The lower half of a sensor box that runs over a row of magnets at up to 4 m/s. Magnetic sensors inside read the magnets through it, and it screens them from a motor drive's electrical noise. Datum: the middle of its rim, where a flat lid closes it.
- Four M3 screws reach 8 below the lid, on a 50 x 45 rectangle.
- A circuit board, 45 x 42, hangs from the lid. Its screw heads end 22.6 below the rim.
- A foam seal, 2 thick, lies between cup and lid, inside the screws. It wants a squeeze of about a third, however hard the screws are turned.
- The magnet track's surface is 28.4 below the rim and may come 0.1 nearer.
- A power cable passes with its side 32 from the middle in −x; the motor's end face is 29.3 away in y.
- Dust and oil mist. 2,000 a year.

Screening asks for metal and the magnets forbid steel, so the cup is aluminium. At 2,000 a year I die-cast it; milling would turn most of the block into chips.

It is 60 x 55, which clears the cable by 2 and the motor by 1.8. At 26 deep with a floor of 2, it leaves 1.4 under the board's screw heads and 2.4 over the track. The floor is thin because the moving field drives eddy currents in it, which brake and heat the cup.

The walls are 2.5 at the rim, with draft of 1.5° outside and 2° inside. The corners thicken into bosses round the screws, tapped 9.5 deep for the 8 mm of screw.

A recess of 1.3 in the rim holds the seal, and the lip outside it, 1.1 wide, meets the lid and stops the squeeze at 35 %. Only 1.4 of floor is left under the seal, the price of thin walls. Straight sides would drag on the die, so the recess has the inside's 2° too. That brings them in by 0.05 at the recess's floor, where the seal, cut 0.1 smaller all round, still lies flat.

CAD program (CadQuery, mm):

```python
"""Sensor cup."""

import math
import cadquery as cq

TAP_DRILL = {3: 2.5, 4: 3.3, 5: 4.2}
DRILL_POINT = 140
LEAD_IN = 0.3  # chamfer at the mouths of holes
LID_T = 16
BOX_H = 42
CORNER_X, CORNER_Y = 50, 45
CORNER_M = 3
GASKET_BLEND = 1
STOP_H, STOP_W, STOP_R = 1.3, 1.1, 2.1  # a lip round the gasket's seat, wider at the screws, meets the lid when the sponge is squeezed by a third
CUP_W, CUP_L, CUP_R, CUP_FOOT_R = 60, 55, 5, 2
CUP_H = BOX_H - LID_T
CUP_DRAFT = 1.5
CUP_WALL, CUP_FLOOR, CUP_CORE_DRAFT = 2.5, 2, 2
BOSS_R, BOSS_BLEND, FLOOR_BLEND = 3.5, 2.2, 1
BOSS_THREAD, BOSS_DRILL = 9.5, 11.5
CORNERS = [(i * CORNER_X / 2, j * CORNER_Y / 2) for i, j in ((-1, -1), (1, -1), (1, 1), (-1, 1))]


def slope(degrees):
    return math.tan(math.radians(degrees))


def tapped_hole(m, thread, drill):
    """A blind tapped hole down from z = 0, with its lead-in and the drill's point."""
    r, core = m / 2, TAP_DRILL[m] / 2
    return (
        cq.Workplane("XZ")
        .polyline([(0, 0), (0, -drill - core / slope(DRILL_POINT / 2)), (core, -drill), (core, -thread), (r, -thread), (r, -LEAD_IN), (r + LEAD_IN, 0)])
        .close()
        .revolve(360, (0, 0, 0), (0, 1, 0))
    )


def notched_outline(wall, r, blend):
    """An outline so far inside the cup's, notched at the corners to reach r inward of each screw."""
    fields = [(x + math.copysign(CUP_R, x), y + math.copysign(CUP_R, y)) for x, y in CORNERS]
    return (
        cq.Sketch()
        .rect(CUP_W - 2 * wall, CUP_L - 2 * wall)
        .push(fields)
        .rect(2 * (CUP_R + r), 2 * (CUP_R + r), mode="s")
        .reset()
        .vertices("not (>X or <X or >Y or <Y)")
        .fillet(r)
        .reset()
        .vertices(">X or <X or >Y or <Y")
        .fillet(blend)
        .reset()
    )


def cup_casting():
    """The cup before its bosses are drilled. Its rim is z = 0."""
    outline = cq.Sketch().rect(CUP_W, CUP_L).vertices().fillet(CUP_R).reset()
    body = (
        cq.Workplane("XY")
        .placeSketch(outline)
        .extrude(-CUP_H, taper=CUP_DRAFT)
        .faces("<Z")
        .edges()
        .fillet(CUP_FOOT_R)
    )
    room = (
        cq.Workplane("XY")
        .placeSketch(notched_outline(CUP_WALL, BOSS_R, BOSS_BLEND))
        .extrude(CUP_FLOOR - CUP_H, taper=CUP_CORE_DRAFT)
        .faces("<Z")
        .edges()
        .fillet(FLOOR_BLEND)
    )
    seat = (
        cq.Workplane("XY")
        .placeSketch(notched_outline(STOP_W, STOP_R, GASKET_BLEND))
        .extrude(-STOP_H, taper=CUP_CORE_DRAFT)
    )
    return body.cut(room).cut(seat)


casting, hole = cup_casting(), tapped_hole(CORNER_M, BOSS_THREAD, BOSS_DRILL)
holes = cq.Workplane("XY").pushPoints(CORNERS).eachpoint(lambda loc: hole.val().moved(loc))

result = casting.cut(holes)
```
